- Turns a disc magnet through half a turn from a gear above it.
- Datum: underside of the cross bar that drives the magnet, on the shaft's axis, z up.
- Cross bar: 13.9 wide and 5 thick, lying along y, its middle 1 mm off the axis toward -x. An 8.006 mm spigot stands up through it to z = 9.
- Ball bearing 17 × 26 × 5, from z = 8.4 to 13.4, over a fixed lip with a 23 mm hole from z = 7.4.
- Spacer ring to z = 14.4, then a gear with a 17 mm bore up to z = 29.4, which drives the shaft by a 5 × 5 × 14 key on the -y side.
- An M5 screw from above, through a washer on the gear, clamps the whole stack.
- Torque 7 N m in use, 36 at worst if the drive is blocked.
- It sits close over a strong magnet and must not carry flux.
- Yearly need: 600.

A clamped stack wants one shaft with every shoulder in line, so its outside is turned in one chucking from stainless 303, which is non-magnetic. The spigot's seat opens at the foot, so it takes a second chucking, trued on the journal.

The 28 mm boss at the foot has a 14 mm slot, 5 deep and 1 mm off centre, for the bar. A reamed 8.03 seat above takes the spigot. A 22 mm neck passes the 23 mm lip, and a 19.8 mm shoulder meets only the bearing's inner ring.

The journal is ground to 17.006 for a light press. The gear seat is 16.98, so the gear slides on. The shaft ends 0.5 mm below the washer, so the screw clamps the gear and not the shaft's end.

The keyseat is 5 wide and 3 deep. A blocked drive puts 36 / 0.0085 = 4,235 N on about 2.6 × 11.5 mm of its side, 142 MPa against a yield near 190. In use it is 28 MPa.

CAD program (CadQuery, mm):

```python
"""Drive shaft. Non-magnetic. One screw through it clamps gear, spacer, inner ring and cross bar."""

import cadquery as cq

MOUTH = 0.3  # chamfer on tapped and reamed holes and on outer edges
LEAD_IN = 0.5  # chamfer on seats and shaft ends
M5_CLEAR = 5.5
PIN_SLIP = 0.03
SHOE_T = 11
FIXED_H, TURNING_H = 20, 23  # heights of the two magnets under the shaft: a fixed one, and above it the one that the shaft turns
PIN_ASIDE = 1  # the slot's middle lies this far off the axis toward -x, so that the cross bar fits one way round
WASHER_T = 0.5
DISC_T = 1.5
POLE_H = 52.5
DISC_SEAT = DISC_T + 0.1
PLATE_SEAT = 7
LOWER_BEARING = (17, 26, 5)  # 6803
JOURNAL_PRESS = 0.006
GEAR_BORE_L = 15
KEY_W = 5
KEY_SINK = 3
GEAR_KEY_L = 14
SPACER_D = 19.8
SPACER_T = 1
END_GAP = 0.5
BAR_W = 14
BAR_T = 5
BAR_LIFT = 1
SPIGOT_D = 8
SPIGOT_SEAT = 4.5
SHAFT_D, SHAFT_PLAY = 17, 0.02
SHAFT_BOSS_D, SHAFT_BOSS_H, SHAFT_NECK_D, SHAFT_NECK_H = 28, 6.5, 22, 1.4
Z_POLES = SHOE_T
Z_FIXED = Z_POLES + DISC_SEAT
Z_WASHER = Z_FIXED + FIXED_H
Z_TURNING = Z_WASHER + WASHER_T
Z_BAR = Z_TURNING + TURNING_H + BAR_LIFT
Z_DRIVE = Z_POLES + POLE_H
Z_SPACER = Z_DRIVE + PLATE_SEAT
Z_LOWER = Z_SPACER - LOWER_BEARING[2]
Z_GEAR = Z_SPACER + SPACER_T
Z_END_WASHER = Z_GEAR + GEAR_BORE_L
Z_SHAFT_TOP = Z_END_WASHER - END_GAP
SHAFT_L = Z_SHAFT_TOP - Z_BAR


def turned(outline):
    """A solid of revolution about z from (radius, z) corners."""
    return cq.Workplane("XZ").polyline(outline).close().revolve(360, (0, 0, 0), (0, 1, 0))


def shaft_profile():
    """(radius, z) from the boss up to the end of a drive shaft."""
    boss, neck, shoulder = SHAFT_BOSS_D / 2, SHAFT_NECK_D / 2, SPACER_D / 2
    journal, gear = (LOWER_BEARING[0] + JOURNAL_PRESS) / 2, (SHAFT_D - SHAFT_PLAY) / 2
    z_neck, z_lower, z_spacer = SHAFT_BOSS_H + SHAFT_NECK_H, Z_LOWER - Z_BAR, Z_SPACER - Z_BAR
    return [(boss, 0), (boss, SHAFT_BOSS_H), (neck, SHAFT_BOSS_H), (neck, z_neck), (shoulder, z_neck), (shoulder, z_lower), (journal, z_lower),
            (journal, z_spacer), (gear, z_spacer + MOUTH), (gear, SHAFT_L - LEAD_IN), (gear - LEAD_IN, SHAFT_L)]


bar_slot = cq.Workplane("XY").center(-PIN_ASIDE, 0).rect(BAR_W, 2 * SHAFT_BOSS_D).extrude(BAR_T)

spigot_r = (SPIGOT_D + PIN_SLIP) / 2
spigot_seat = turned([(0, BAR_T), (spigot_r + MOUTH, BAR_T), (spigot_r, BAR_T + MOUTH),
                      (spigot_r, BAR_T + SPIGOT_SEAT), (0, BAR_T + SPIGOT_SEAT)])

keyseat = (
    cq.Workplane("XZ", origin=(0, -(SHAFT_D / 2 - KEY_SINK), SHAFT_L))
    .slot2D(2 * GEAR_KEY_L, KEY_W, 90)
    .extrude(KEY_W)
)

result = (
    turned([(0, 0), *shaft_profile(), (0, SHAFT_L)])
    .faces("<Z").workplane(origin=(0, 0, 0)).hole(M5_CLEAR)
    .cut(bar_slot)
    .cut(spigot_seat)
    .cut(keyseat)
)
```
